This cover closes the back of a cleaning robot around its battery hatch and carries two switches. Measure from the robot's centre on the floor, x forward, z up.

The outer line has corners R121 about (−90, ±61.7) and an end arc R891 to x −213.5. Doors end at x −160, the skirt at z 142.5. The lid starts at z 322.5, with a notch about y 25 that narrows from 41 mm at its foot to 39.6 mm at its top, z 345.5. Two lid ribs stand just behind that notch, at y 7 and 43.

The hatch is 226 mm wide and reaches z 286. Two 2 mm handle lugs pass through at y ±50, z 287–303. The emergency stop (22 mm neck, 29.5 mm collar) sits at y 25, z 328, and is slapped by hand. A 20 mm snap-in rocker sits at y −22, z 304. The steel bulkhead's back is at x −146, with M4 threads at y ±136, z 200 and 290.

Yearly need: 2,000. Staff wipe it wet.

The stop button sits higher than the lid's lower edge, so the shell grows a tab into the lid's notch, with 0.6 to 1 mm of gap at its sides. The tab alone would bend under a slap, but the lid's ribs back it on both sides of the button.

I mould the shell in PC-ABS with a 3 mm wall and draw it backward. The wall is curved, so both switches get flat seats: 30.5 mm across and 4.2 mm thick for the stop, 25 mm and 4 mm for the rocker.

At the fixing points the outer wall stands almost 40 mm behind the bulkhead. Four drafted wells therefore reach in to it, each with a 3 mm floor and a 4.5 mm hole, so short M4 screws clamp the shell directly on steel. The hatch opening leaves 0.5 mm of seam. Two notches, 4 mm wide, let the handle lugs through as the shell slides on.

The part in CadQuery (millimetres):

```python
"""Rear shell."""

import math
import cadquery as cq

LENGTH, WIDTH, HEIGHT = 445, 400, 385
SIDE_R, END_R, CORNER_R = 620, 900, 130  # the three arcs of the outline
BODY = -9  # the body stands this far inside the skirt's outline
WALL, SEAM = 3, 0.5
DOOR_Z = 143
LID_Z = 322
RIM_Z = 346
DOOR_X = (-160, 110)
STOP_Y, STOP_Z, STOP_X = 25, 328, -213.5
MAIN_SWITCH = (-22, 304)
SHEET = 1.5
HEAVY = 2
REAR_X = -144
BACK_X = REAR_X - HEAVY
HATCH_Y = 113
HATCH_Z = 286
HANDLE_Z = 295
LUG_Y = 51


def polar(centre, r, degrees):
    angle = math.radians(degrees)
    return centre[0] + r * math.cos(angle), centre[1] + r * math.sin(angle)


def across_x(at):
    """A workplane across the x axis, drawn on in (y, z)."""
    return cq.Workplane("YZ", origin=(at, 0, 0))


SIDE_CENTRE, END_CENTRE = (0, WIDTH / 2 - SIDE_R), (LENGTH / 2 - END_R, 0)
SPAN = math.dist(SIDE_CENTRE, END_CENTRE)
SIDE_ANGLE = math.degrees(
    math.atan2(-SIDE_CENTRE[1], END_CENTRE[0])
    - math.acos((SPAN**2 + (SIDE_R - CORNER_R) ** 2 - (END_R - CORNER_R) ** 2) / (2 * SPAN * (SIDE_R - CORNER_R)))
)
CORNER = polar(SIDE_CENTRE, SIDE_R - CORNER_R, SIDE_ANGLE)
END_ANGLE = math.degrees(math.asin(CORNER[1] / (END_R - CORNER_R)))


def body_form(inset, z0=0, z1=HEIGHT):
    """The body's outline, offset inward by inset, from z0 up to z1."""
    off = BODY - inset
    a, m, b = (polar(CORNER, CORNER_R + off, angle) for angle in (END_ANGLE, 45, SIDE_ANGLE))
    form = cq.Workplane("XY", origin=(0, 0, z0)).moveTo(a[0], -a[1])
    for s in (1, -1):
        form = (
            form.threePointArc((s * (LENGTH / 2 + off), 0), (s * a[0], s * a[1]))
            .threePointArc((s * m[0], s * m[1]), (s * b[0], s * b[1]))
            .threePointArc((0, s * (WIDTH / 2 + off)), (-s * b[0], s * b[1]))
            .threePointArc((-s * m[0], s * m[1]), (-s * a[0], s * a[1]))
        )
    return form.close().extrude(z1 - z0)


REAR_SHELL_SCREWS = [(-136, 200), (-136, 290), (136, 200), (136, 290)]


def shell_wells(inset):
    """The rear shell's screws go in from behind."""
    return (
        across_x(-192)
        .pushPoints(REAR_SHELL_SCREWS)
        .circle((9.6 + 1.4 * inset) / 2)
        .extrude(BACK_X - WALL + inset + 192, taper=0.7)
    )


def make_rear_shell():
    shell = body_form(0, DOOR_Z, RIM_Z).cut(body_form(WALL))
    limits = (
        across_x(-LENGTH)
        .polyline([
            (-WIDTH, DOOR_Z),
            (WIDTH, DOOR_Z),
            (WIDTH, LID_Z),
            (STOP_Y + 19.5, LID_Z),
            (STOP_Y + 19.2, RIM_Z - 1.2),
            (STOP_Y - 19.2, RIM_Z - 1.2),
            (STOP_Y - 19.5, LID_Z),
            (-WIDTH, LID_Z),
        ])
        .close()
        .extrude(LENGTH + DOOR_X[0] - SEAM)
        .edges("|X and >Z")
        .fillet(6)
    )
    shell = shell.intersect(limits)

    hatch = (
        across_x(-LENGTH)
        .center(0, (HATCH_Z + SEAM) / 2)
        .rect(2 * (HATCH_Y + SEAM), HATCH_Z + SEAM)
        .extrude(LENGTH + REAR_X)
        .edges("|X")
        .fillet(8)
    )
    lug_notches = (
        across_x(-LENGTH)
        .pushPoints([(-(LUG_Y - SHEET / 2), HANDLE_Z - 2), (LUG_Y - SHEET / 2, HANDLE_Z - 2)])
        .rect(4, 22)
        .extrude(LENGTH + REAR_X)
    )
    shell = shell.cut(hatch).cut(lug_notches)

    # flat seats for the stop button and its nut
    shell = shell.union(across_x(STOP_X).center(STOP_Y, STOP_Z).circle(30.5 / 2).extrude(4.2))
    shell = shell.union(across_x(STOP_X).center(*MAIN_SWITCH).circle(25 / 2).extrude(4))
    shell = shell.cut(across_x(-LENGTH).center(*MAIN_SWITCH).circle(20.2 / 2).extrude(LENGTH + REAR_X))
    shell = shell.cut(across_x(-LENGTH).center(STOP_Y, STOP_Z).circle(22.3 / 2).extrude(LENGTH + REAR_X))

    shell = shell.union(shell_wells(WALL).intersect(body_form(1)))
    shell = shell.cut(shell_wells(0))
    return shell.cut(across_x(BACK_X - WALL).pushPoints(REAR_SHELL_SCREWS).circle(4.5 / 2).extrude(WALL))


result = make_rear_shell()
```
